Four cables of 5 and 6 mm, in a bundle 16 mm across, run through the middle of a robot's forearm drive. Round them spins the drive's hollow input shaft, at up to 3,000 rpm. Keep the cables off it.

Datum is the floor of a recess in the forearm, 50 mm in diameter and 3 mm deep. When the forearm is bolted on, the drive's output closes this recess; the output has a 46 mm bore. Going back from the datum, the spinning shaft lies between 10 and 93 mm and its bore is 36 mm.

The forearm rolls 180° each way. The cables twist and slide lengthways on silicone grease as it does, for years, and must not chafe. 300 robots a year, one each.

The cables need a smooth tube that stands still relative to the forearm while the shaft spins outside it. Acetal suits: it slides well on cable sheaths, does not mind the grease and turns cleanly from bar, so no mould is needed.

The tube is 34 mm outside, which leaves 1 mm all round to the shaft. The bore is 29 mm, so the 16 mm bundle can twist and wander. That makes the wall 2.5 mm.

It is 104 mm long and ends 11 mm beyond the shaft's rear end, so a sagging cable can't touch the rotating edge. A flange of 49.9 mm, 3 mm thick, drops into the recess. The output's face overlaps it by nearly 2 mm all round and traps it, so it needs no screws. Chamfers of 0.5 mm take the sharp edges off both ends of the bore.

The part in build123d (millimetres):

```python
"""Roll sleeve."""

import math
from typing import NamedTuple
from build123d import *

LEAD_IN = 0.5
J4_SLEEVE = dict(d=34, bore=29, flange=50, lip=3, long=104)
Z = Vector(0, 0, 1)


def outline(points, radius=0):
    """A face through corners (x, y) or (x, y, radius)."""
    if sum(a[0] * b[1] - b[0] * a[1] for a, b in zip(points, [*points[1:], points[0]])) < 0:
        points = points[::-1]
    ends, middles, edges = [], [], []
    for k, p in enumerate(points):
        here, r = Vector(*p[:2]), p[2] if len(p) > 2 else radius
        back, on = ((Vector(*points[(k + i) % len(points)][:2]) - here).normalized() for i in (-1, 1))
        half = math.radians(back.get_angle(on)) / 2
        run = r / math.tan(half)
        ends.append((here + back * run, here + on * run))
        middles.append(here + (back + on).normalized() * (r / math.sin(half) - r))
    for (start, end), middle, (following, _) in zip(ends, middles, ends[1:] + ends[:1]):
        if (end - start).length > 1e-6:
            edges.append(Edge.make_three_point_arc(start, middle, end))
        if (following - end).length > 1e-6:
            edges.append(Edge.make_line(end, following))
    return Face(Wire(edges))


def turned(points, at=(0, 0, 0), axis=Z):
    """A body of revolution through (radius, height) or (radius, height, corner radius)."""
    return Plane(at, z_dir=axis) * Solid.revolve(Plane.XZ * outline(points), 360, Axis.Z)


METRIC = {3: (0.5, 3.4, 5.5, 2.5), 4: (0.7, 4.5, 7, 3), 5: (0.8, 5.5, 8.5, 4), 6: (1, 6.6, 10, 5), 8: (1.25, 9, 13, 6),
          10: (1.5, 11, 16, 8), 12: (1.75, 13.5, 18, 10), 16: (2, 18, 24, 14)}


class Drilled(NamedTuple):
    """A hole from its mouth: drilled, reamed, flat-bottomed, or tapped over a thread length."""
    at: Vector
    way: Vector
    d: float
    depth: float
    kind: str = "drill"
    thread: float = 0
    fine: float = 0
    point: float = 0.182  # height of the drill's point, in diameters

    @property
    def pitch(self):
        return self.fine or METRIC[self.d][0]

    @property
    def core(self):
        return round(self.d - self.pitch, 2) if self.thread else self.d

    def solid(self):
        r, core, tip = self.d / 2, self.core / 2, 0 if self.kind == "flat" else self.point * self.core
        step = [(r, self.thread), (core, self.thread)] if self.thread else []
        return turned([(0, 0), (r, 0), *step, (core, self.depth), (0, self.depth + tip)], self.at, self.way)


def machine(cuts):
    """Takes faces, seats and holes out of the piece that is being built."""
    for seat in (c for c in cuts if not isinstance(c, Drilled)):
        add(seat.solid(), mode=Mode.SUBTRACT)
    for kind in sorted({(c.d, c.kind) for c in cuts if isinstance(c, Drilled)}):
        add([c.solid() for c in cuts if isinstance(c, Drilled) and (c.d, c.kind) == kind], mode=Mode.SUBTRACT)


def tube_profile(bore, steps, c=LEAD_IN):
    """A bush from z = 0 through steps (diameter, up to z), its ends chamfered."""
    points, z = [(bore / 2, c), (bore / 2 + c, 0)] if bore else [(0, 0)], 0
    for d, top in steps:
        points += [(d / 2, z), (d / 2, top)]
        z = top
    first, last = 2 if bore else 1, points.pop()
    points[first:first + 1] = [(points[first][0] - c, 0), (points[first][0], c)]
    return [*points, (last[0], z - c), (last[0] - c, z), *([(bore / 2 + c, z), (bore / 2, z - c)] if bore else [(0, z)])]


def sleeve_profile(d, bore, flange, lip, long, o_ring=0):
    """A flanged tube, its flange 0.1 smaller than the recess. A diameter for o_ring would cut a rebate for an O-ring; this sleeve has none."""
    return tube_profile(bore, [*([(flange - 0.1, lip - O_GROOVE[0]), (o_ring, lip)] if o_ring else [(flange - 0.1, lip)]), (d, long)])


O_GROOVE = (2, 3.3)
profile = sleeve_profile(**J4_SLEEVE)
cuts = ()

with BuildPart() as piece:
    with BuildSketch(Plane.XZ):
        add(outline(profile))
    revolve(axis=Axis.Z)
    machine(cuts)

result = piece.part
```
